This is the fixed foot of a truck's water cannon. Water rises through it, and the cannon turns on it. Datum: centre of the underside, z up.

- Truck riser: flat, 140 mm across, 50 mm bore, six M8 on a 115 mm circle, first at 0°
- Cable clip: M5 at 30°, radius 53
- Turning housing: foot 87 across at z 20; its dust seal runs on 65 mm, z 20–23
- Two bearings with spacer: 60 mm bore, z 23–50
- Gear hub and rim: 60 mm bore, z 50–77; key 8 × 5 × 25 at 0°, centred on z 63.5
- 60 mm circlip, 2 thick, from z 77
- Water socket: bore 60 at z 82.5–93, then 59 to its floor at z 101.5; O-rings of 2.5 cord at z 87 and 97; weep hole between them
- Loads: 5.5 kN lift at 20 bar, 480 N sideways at z 210, 51 N m twist
- Wet, road salt; 1,200 a year

Flange and spigot are one piece, so no weld stands in the water or under the bearings. Cut from 140 mm bar, it would start at about 12 kg and end near 1.7 kg, so I have it lost-wax cast in 304 and turn the seats.

The spigot steps down as it rises, so bearings, hub, rim and rings slide on from above. The bearing seat is 60.01 mm; above it 59.92 mm lets hub and rim slip on. The upper O-ring's land is smaller still, so that ring passes the 60 mm bore and its weep hole uncut. Both seal lands are 0.4 mm under their bores, which keeps steel off steel when the bearings rock.

Only 5 mm of wall surrounds the bore, so the keyway is just 2.5 mm deep. The key's side load is 51 N m / 30 mm = 1.7 kN, about 45 MPa on the slot. The circlip groove, 57 mm at its root, bears 5.5 kN / 276 mm² = 20 MPa.

The flange is 7 mm thick, with 10 mm holes for the M8 bolts.

The part in FreeCAD (millimetres):

```python
"""Base flange."""

import math
import FreeCAD as App
import Part
from FreeCAD import Vector

FLANGE_D, FLANGE_T, FLANGE_PCD, FLANGE_HOLES, FLANGE_HOLE = 140, 7, 115, 6, 10
COLLAR_D, COLLAR_TOP = 90, 19
BORE = 50
SEAT_D, BEARING_W = 60, 10  # 71812, angular contact, back to back: each pair stands as wide as 49 against the recoil
SPACER_W = 7
BEARING_PAIR = 2 * BEARING_W + SPACER_W
SHOULDER_D = 65
CLIP_GROOVE_D = 57
CLIP_T = 2
CLIP_GROOVE_W = 2.15
SEAL_DEPTH = 2
SEAL_GROOVE_W = 3.3
SEAL_BORE = 59
BARRIER_BORE = 60
SEAL_START = 4.5
BARRIER_AT = 10
WEEP_AT = 14.7
SEAL_AT = 20
SPIGOT_END = 23.5
PAN_SHOULDER = 23
SLIP, TIGHT, SEAL_GAP = 0.08, 0.01, 0.4  # on the diameter; TIGHT is a k5 seat, and SEAL_GAP keeps a seal land off its bore when the bearings rock
FACE_W = 14
WHEEL_Z = 70
PAN_CLIP = WHEEL_Z + FACE_W / 2
PAN_KEY_W, PAN_KEY_H, PAN_KEY_L = 8, 5, 25  # DIN 6885, low form; small for its seat, since the spigot's wall is thin
PAN_KEY_Z, PAN_KEY_SUNK = WHEEL_Z - 6.5, 2.5
CONNECTOR_AT, CONNECTOR_SCREW_R = 30, 53  # between two of the flange's bolts


def polar(radius, degrees, z=0):
    return Vector(radius * math.cos(math.radians(degrees)), radius * math.sin(math.radians(degrees)), z)


def chamfered(points):
    """A closed contour in which each (r, z, chamfer) has become the chamfer's two ends."""
    contour = []
    for before, point, after in zip(points[-1:] + points, points, points[1:] + points[:1]):
        corner = Vector(point[0], 0, point[1])
        if len(point) > 2:
            for other in (before, after):
                way = (Vector(other[0], 0, other[1]) - corner).normalize()
                contour.append(corner + way * point[2])
        else:
            contour.append(corner)
    return contour + contour[:1]


def turned(points, grooves=()):
    """A round piece about Z, less its grooves (from, to, root diameter)."""
    section = Part.Face(Part.makePolygon(chamfered(points)))
    piece = section.revolve(Vector(0, 0, 0), Vector(0, 0, 1), 360)
    for start, end, root in grooves:
        ring = Part.makeCylinder(root / 2 + 5, end - start, Vector(0, 0, start))
        core = Part.makeCylinder(root / 2, end - start + 2, Vector(0, 0, start - 1))
        piece = piece.cut(ring.cut(core))
    return piece


def drilled(at, d, depth):
    """What a drill takes away, straight down from at and right through."""
    return Part.makeCylinder(d / 2, depth + 2, at + Vector(0, 0, 1), Vector(0, 0, -1))


def spigot(shoulder, clip):
    """A swivel spigot from its shoulder to its end: bearing seat, circlip land, barrier land and seal land."""
    seat, slip, barrier, land = (SEAT_D + TIGHT) / 2, (SEAT_D - SLIP) / 2, (BARRIER_BORE - SEAL_GAP) / 2, (SEAL_BORE - SEAL_GAP) / 2
    step = shoulder + BEARING_PAIR
    return [(SHOULDER_D / 2, shoulder, 0.8), (seat, shoulder), (seat, step), (slip, step + 0.5), (slip, clip + SEAL_START - 1), (barrier, clip + SEAL_START), (barrier, clip + WEEP_AT - 1), (land, clip + WEEP_AT), (land, clip + SPIGOT_END, 0.8), (BORE / 2, clip + SPIGOT_END, 0.5)]


def spigot_grooves(clip):
    rings = [(clip + at - SEAL_GROOVE_W / 2, clip + at + SEAL_GROOVE_W / 2, bore - 2 * SEAL_DEPTH) for at, bore in ((BARRIER_AT, BARRIER_BORE), (SEAL_AT, SEAL_BORE))]
    return [(clip + CLIP_T - CLIP_GROOVE_W, clip + CLIP_T, CLIP_GROOVE_D), *rings]


def key_slot(x, z, length, width, height):
    """An upright round-ended slot, from x outwards along +X."""
    r = width / 2
    low, high = z - length / 2 + r, z + length / 2 - r
    outline = Part.Wire([
        Part.LineSegment(Vector(x, r, low), Vector(x, r, high)).toShape(),
        Part.Arc(Vector(x, r, high), Vector(x, 0, high + r), Vector(x, -r, high)).toShape(),
        Part.LineSegment(Vector(x, -r, high), Vector(x, -r, low)).toShape(),
        Part.Arc(Vector(x, -r, low), Vector(x, 0, low - r), Vector(x, r, low)).toShape(),
    ])
    return Part.Face(outline).extrude(Vector(height, 0, 0))


BASE = [(BORE / 2, 0, 0.5), (FLANGE_D / 2, 0, 0.5), (FLANGE_D / 2, FLANGE_T, 0.8), (COLLAR_D / 2, FLANGE_T, 1), (COLLAR_D / 2, COLLAR_TOP, 0.8), (SHOULDER_D / 2, COLLAR_TOP), *spigot(PAN_SHOULDER, PAN_CLIP)]
BASE_HOLES = [drilled(polar(FLANGE_PCD / 2, 360 * k / FLANGE_HOLES, FLANGE_T), FLANGE_HOLE, FLANGE_T) for k in range(FLANGE_HOLES)]
BASE_HOLES.append(drilled(polar(CONNECTOR_SCREW_R, CONNECTOR_AT, FLANGE_T), 5, FLANGE_T))

base = turned(BASE, spigot_grooves(PAN_CLIP))
for hole in BASE_HOLES:
    base = base.cut(hole)
base = base.cut(key_slot(SEAT_D / 2 - PAN_KEY_SUNK, PAN_KEY_Z, PAN_KEY_L, PAN_KEY_W, PAN_KEY_H))

result = base
Part.show(result)
```
